One plate carries the heaters, heat shields and source of an effusion cell in ultra-high vacuum. Measured from its axis, with the heater leads at 0°, four 3 mm molybdenum posts hold it from behind at radius 23 mm, at 45° and every 90° on, and three 1.5 mm tantalum tie wires stand at radius 22.5 mm near 60°, 180° and 300°. A tantalum sleeve of 51 mm bore slides on from the front and must come off for heater repairs. Bare 1.5 mm leads at 40 V pass through at x = 19.6 and 22.2 mm, y = ±3.95 mm; two sliding 3 mm rods pass at y = ±16.5 mm, and thermocouples on the axis and at (−16.5, 3.95). A knock on the cell's mouth plus its own weight puts up to 240 N along a post. No gas may stay trapped; 40 are needed a year.

The plate must hold posts, ties and sleeve firmly, yet let live leads and moving rods through untouched. I turn and drill it from tantalum, the metal of the ties and sleeve, so the ties can be welded to it and the sleeve grows with it.

It is 6 mm thick. Each post is brazed over that length, and 240 N / (π × 3 × 6 mm²) is only 4.2 MPa. A 50.8 mm seat enters the sleeve with 0.1 mm a side, and a 53 mm lip stops the sleeve's edge. Three radial M2 threads hold it, so it comes off with three screws. A 0.8 mm vent meets the blind end of each.

Two 6.2 mm windows take two leads each and keep them about 1.1 mm from the metal. The rods have 4 mm holes, 0.5 mm clear all round. The 16 mm bore passes the axial thermocouple and lets the heater space pump out.

The model, in OpenSCAD:

```openscad
// Base plate.

$fn = 96;
eps = 0.01;

PITCH = [[2, 0.4], [2.5, 0.45], [3, 0.5], [4, 0.7]];  // metric coarse
PLAY = 0.1;  // a plain part in its hole
SHEET_PLAY = 0.2;  // and in cut or rolled sheet
PORT_X = 18;
PORT_ANGLE = 18;
PIN_PITCH = 7.9;
VENT_D = 0.8;
POST_D = 3;
POST_R = 23;
LEAD_Y = PIN_PITCH / 2;
OUTER_X = PORT_X + LEAD_Y / cos(PORT_ANGLE);
SLEEVE_D = 52;
LIP_D = 53;
LIP_T = 1;
SLEEVE_T = 0.5;
BASE_T = 6;
PUMP_HOLE = 16;
LEAD_WINDOW = 6.2;
SLEEVE_SCREW_Z = 4;
SLEEVE_SCREW_L = 4;
SLEEVE_BORE = SLEEVE_D - 2 * SLEEVE_T;
BASE_SEAT = SLEEVE_BORE - SHEET_PLAY;
CRUCIBLE_WIRE_R = 20;
NOZZLE_WIRE_R = norm([OUTER_X, LEAD_Y]);
CRUCIBLE_PLACES = 26;
NOZZLE_PLACES = 49;
TIE_PLACES = [7, 24, 41];  // the ties take three places on the nozzle filament's circle
TIE_D = 1.5;
SENSOR_X = 16.5;
ROD_D = 3;
ROD_Y = 16.5;

function circle_of(r, n, start = 0) =
    [for (k = [0 : n - 1]) r * [cos(start + 360 * k / n), sin(start + 360 * k / n)]];

// Where a filament passes through its rings; the first and last pass run on to its leads.
function wire_circle(r, n) =
    let (start = asin(LEAD_Y / r))
    [for (k = [0 : n - 1]) circle_of(r, 1, start + k * (360 - 2 * start) / (n - 1))[0]];

// A place on a round wall, its z pointing outward.
module radial(angle, r, z) {
    rotate([0, 0, angle]) translate([r, 0, z]) rotate([0, 90, 0]) children();
}

POSTS = circle_of(POST_R, 4, 45);
RODS = circle_of(ROD_Y, 2, 90);
NOZZLE_SENSOR = [-SENSOR_X, LEAD_Y];
CRUCIBLE_PASSES = wire_circle(CRUCIBLE_WIRE_R, CRUCIBLE_PLACES);
NOZZLE_CIRCLE = wire_circle(NOZZLE_WIRE_R, NOZZLE_PLACES);
TIES = [for (k = TIE_PLACES) NOZZLE_CIRCLE[k]];
CRUCIBLE_LEADS = [CRUCIBLE_PASSES[0], CRUCIBLE_PASSES[CRUCIBLE_PLACES - 1]];
NOZZLE_LEADS = [NOZZLE_CIRCLE[0], NOZZLE_CIRCLE[NOZZLE_PLACES - 1]];
LEAD_WINDOWS = [for (k = [0, 1]) [(CRUCIBLE_LEADS[k][0] + NOZZLE_LEADS[k][0]) / 2, CRUCIBLE_LEADS[k][1]]];
SLEEVE_SCREW_ANGLES = [90, 210, 330];

// The half section of a round piece, from [diameter, z] corners.
module section(corners) {
    polygon([for (c = corners) [c[0] / 2, c[1]]]);
}

// The length of a 118 degree drill point.
function point(d) = d / 2 / tan(59);

// A blind thread in a core hole that goes two pitches deeper.
module tapped(d, depth) {
    pitch = lookup(d, PITCH);
    core = d - pitch;
    core_depth = depth + 2 * pitch;
    rotate_extrude()
        section([[0, eps], [d, eps], [d, -depth], [core, -depth],
                 [core, -core_depth], [0, -core_depth - point(core)]]);
}

module holes(d, places) {
    for (place = places)
        translate([place[0], place[1], -eps]) cylinder(d = d, h = BASE_T + 2 * eps);
}

TIE_HOLE = TIE_D + SHEET_PLAY;

module base() {
    difference() {
        rotate_extrude($fn = 192)
            section([[PUMP_HOLE, 0], [LIP_D, 0], [LIP_D, LIP_T],
                     [BASE_SEAT, LIP_T], [BASE_SEAT, BASE_T], [PUMP_HOLE, BASE_T]]);
        holes(TIE_HOLE, TIES);
        holes(ROD_D + 1, concat(RODS, [NOZZLE_SENSOR]));
        holes(POST_D + PLAY, POSTS);
        holes(LEAD_WINDOW, LEAD_WINDOWS);
        holes(VENT_D, circle_of(BASE_SEAT / 2 - SLEEVE_SCREW_L - 2 * lookup(2, PITCH), 3, SLEEVE_SCREW_ANGLES[0]));
        for (angle = SLEEVE_SCREW_ANGLES)
            radial(angle, BASE_SEAT / 2, SLEEVE_SCREW_Z) tapped(2, SLEEVE_SCREW_L);
    }
}

base();
```
